A crawler's upper works are narrower than its side frames, and one part on each side has to join the two. Take z from the side frame's top face, x from the vehicle's middle and y lengthwise from its centre. The frame's top spans x = 40 to 50, with M2.5 threads at x = 45.5, y = ±21.5 and ±31.5. Above and inboard stands a 4 mm side plate, with its inner face at x = 33.5 and its lower edge at z = 17. The battery and radio decks end at x = 28.5. M2.5 screws at y = ±20 and ±57, z = 20.6, run in from the side plate and thread into the decks. Shocks and body hang on the side plate, so the truck's whole 37 N can come through one side, either way up. The yearly quantity is 800.

The joint has to step 17 mm up and about 12 mm inward while spreading from screws 63 mm apart to screws 114 mm apart. A piece milled from solid 6061-T6 does this without welds or folded corners, and a bent one can be unscrewed. Both sides are milled, with a ball cutter on the slopes.

A sloping web about 7.5 mm thick leads from the frame's top to an upright tab. The tab is 5 mm thick and fills the space between side plate and decks, so each side screw clamps all three together. A ledge at z = 17 backs the side plate's lower edge and spares the screws when the truck lies on its roof. On its wheels the shocks push the side plate up, away from the ledge, and the four side screws carry the load by their grip: 37 N is about 9 N each, which is little for an M2.5.

Seen from the side, the web flares from y = ±38 at the foot to ±61 at the tab. The four foot screws sit in 5.2 mm counterbores with 2 mm of metal under their heads and are reached from above. A central arch and two windows take out weight.

The part in build123d (millimetres):

```python
"""Frame bridge. The side frame's top face, the brief's z = 0, is at z = 126 here."""

from build123d import *

FRONT, REAR = -1, 1
X, Y, Z = Vector(1, 0, 0), Vector(0, 1, 0), Vector(0, 0, 1)
CLEAR = {1.6: 1.8, 2: 2.2, 2.5: 2.7, 3: 3.2, 4: 4.2}
FRAME_IN = 40
FRAME_OUT = 50
FRAME_TOP = 126
WING_IN, WING_OUT, WING_Z, TAB_IN, TAB_TOP = 33.5, 37.5, 143, 28.5, 150
BRIDGE_SECTION = [(FRAME_IN, FRAME_TOP), (FRAME_OUT, FRAME_TOP), (FRAME_OUT, 128.5), (WING_OUT, WING_Z), (WING_IN, WING_Z), (WING_IN, TAB_TOP), (TAB_IN, TAB_TOP), (TAB_IN, 142, 3), (FRAME_IN, 128.5, 4)]
BRIDGE_SHAPE = [(38, FRAME_TOP), (38, 128.5, 4), (61, 142, 2), (61, TAB_TOP, 2)]
BRIDGE_ARCH = [(14.5, 120), (14.5, 140.5, 11)]
BRIDGE_WINDOW = [(16, WING_Z, 2), (16, 138, 2), (26, 135, 4), (33, 135, 4), (43, 139, 2), (43, WING_Z, 2)]
BRIDGE_SCREW_X, BRIDGE_SCREW_Y, BRIDGE_SEAT_Z = 45.5, (21.5, 31.5), 128
WING_SCREW_Y = (20, 57)
WING_SCREW_Z = 146.6


def side_at(x):
    return Plane.YZ.offset(x)


def front_at(y):
    return Plane.XZ.offset(-y)


def along(origin, z, x=None):
    """A place whose z and x lie along the given directions."""
    z = Vector(z).normalized()
    x = Vector(x) if x is not None else X if abs(z.X) < 0.9 else Y
    return Location(Plane(Vector(origin), x_dir=(x - z * x.dot(z)).normalized(), z_dir=z))


def flipped(points):
    return [(-p[0], *p[1:]) for p in points]


def both(half):
    """A whole outline from the half at positive u."""
    return half + [p for p in flipped(half)[::-1] if p[0]]


def outline(plane, points):
    """A flat face through corners (u, v) or (u, v, radius)."""
    if sum(a[0] * b[1] - a[1] * b[0] for a, b in zip(points, points[1:] + points[:1])) < 0:
        points = points[::-1]
    with BuildSketch() as face:
        Polygon(*[p[:2] for p in points], align=None)
        for u, v, radius in (p for p in points if len(p) > 2):
            fillet(face.vertices().sort_by_distance((u, v, 0))[0], radius)
    return plane * face.sketch


def cut(sketch, depth, **how):
    extrude(sketch, depth, mode=Mode.SUBTRACT, **how)


def drill(points, way, d, depth):
    with Locations(*[along(p, way) for p in points]):
        Cylinder(d / 2, depth, align=(Align.CENTER, Align.CENTER, Align.MIN), mode=Mode.SUBTRACT)


screws = [(BRIDGE_SCREW_X, end * y, BRIDGE_SEAT_Z) for y in BRIDGE_SCREW_Y for end in (FRONT, REAR)]
with BuildPart() as bridge:
    extrude(outline(side_at(TAB_IN), both(BRIDGE_SHAPE)), FRAME_OUT - TAB_IN)
    extrude(outline(front_at(0), BRIDGE_SECTION), 70, both=True, mode=Mode.INTERSECT)
    for window in (both(BRIDGE_ARCH), BRIDGE_WINDOW, flipped(BRIDGE_WINDOW)):
        cut(outline(side_at(TAB_IN), window), FRAME_OUT - TAB_IN)
    drill(screws, Z, 5.2, 12)
    drill(screws, -Z, CLEAR[2.5], BRIDGE_SEAT_Z - FRAME_TOP)
    drill([(TAB_IN, end * y, WING_SCREW_Z) for y in WING_SCREW_Y for end in (FRONT, REAR)], X, CLEAR[2.5], WING_IN - TAB_IN)

result = bridge.part
```
